This panel closes the rear of a chest of drawers, keeps the case square and adds weight where it resists tipping. It faces the wall.

Datum: panel centre, inner face; x across, y up; mm.

- Sits in a recess 902 × 1,052 and 18 deep, flush with the case's rear edges.
- Screws, 3 × 35 countersunk, enter the case 17 deep: at x ±445, y 0, ±150, ±300, ±450; and at y ±520, x 0, ±180, ±360.
- Three ballast plates, 7.1 kg each, bear on the inner face. Each has four 4 mm screws entering 13, at x ±96 from its centre line and y −444 and −284. Centre lines: x 0 and ±285.
- Two wall straps outside, each on a 4 mm screw entering 12.5 at x ±406, y 489.
- Mass at least 11 kg.
- Heated room; 1,500 a year.

Weight and screw hold both ask for a thick panel. At 18 mm, MDF of 750 kg/m³ gives 901 × 1,051 × 18 mm = 12.8 kg and fills the recess flush. A 9 mm panel would weigh 6.4 kg, and the ballast and strap screws would come through it.

The panel is 1 mm smaller than its recess each way, so it drops in without trimming. The 24 case screws pass through 3.2 mm countersunk holes, 5.5 mm from the panel's edges, and pull it against the case all round.

The twelve ballast screws and two strap screws get 2.8 mm pilots drilled right through. The ballast goes on from inside and the straps from outside, yet the router can drill and countersink everything from one face in one set-up.

It stays bare, since it faces the wall.

The part in CadQuery (millimetres):

```python
"""Back."""

import cadquery as cq

WIDTH = 914
HEIGHT = 1064
BOARD = 18
BACK_T, BACK_REBATE, BACK_PLAY = BOARD, 12, 0.5  # the thick back is ballast too, and takes the plates' and straps' screws
BACK_W, BACK_H = (size - 2 * (BOARD - BACK_REBATE + BACK_PLAY) for size in (WIDTH, HEIGHT))
WEIGHTS, WEIGHT_PITCH = 3, 285  # steel plates that stand on the bottom, screwed to the back from inside
WEIGHT_H = 300
STRAP_DOWN = 43  # its screw, under the case's top face
STUDS = 406  # wall studs on 16 in centres
PILOT = 2.8
BACK_SCREW_D = 3
BACK_HOLE = 3.2
BACK_SCREW_IN = BOARD - BACK_REBATE / 2  # from the outer face


def row(count, pitch, middle=0):
    return [middle + (k - (count - 1) / 2) * pitch for k in range(count)]


SIDE_SCREWS, TOP_SCREWS = row(7, 150), row(5, 180)
WEIGHT_FEET = [(x, BOARD - HEIGHT / 2) for x in row(WEIGHTS, WEIGHT_PITCH)]
WEIGHT_HOLES = [(x, y) for x in row(2, 192) for y in row(2, 160, WEIGHT_H / 2)]
WEIGHT_SCREWS = [(x + u, y + v) for x, y in WEIGHT_FEET for u, v in WEIGHT_HOLES]
STRAPS = [(x, HEIGHT / 2 - STRAP_DOWN) for x in row(2, 2 * STUDS)]
BACK_HOLES = ([(x, y) for x in row(2, WIDTH - 2 * BACK_SCREW_IN) for y in SIDE_SCREWS]
              + [(x, y) for y in row(2, HEIGHT - 2 * BACK_SCREW_IN) for x in TOP_SCREWS])

back = (
    cq.Workplane("XY")
    .box(BACK_W, BACK_H, BACK_T, centered=(True, True, False))
    .faces(">Z")
    .workplane(origin=(0, 0, BACK_T))
    .pushPoints(BACK_HOLES)
    .cskHole(BACK_HOLE, 2 * BACK_SCREW_D, 90)
    .pushPoints(WEIGHT_SCREWS + STRAPS)
    .hole(PILOT)
)

result = back
```
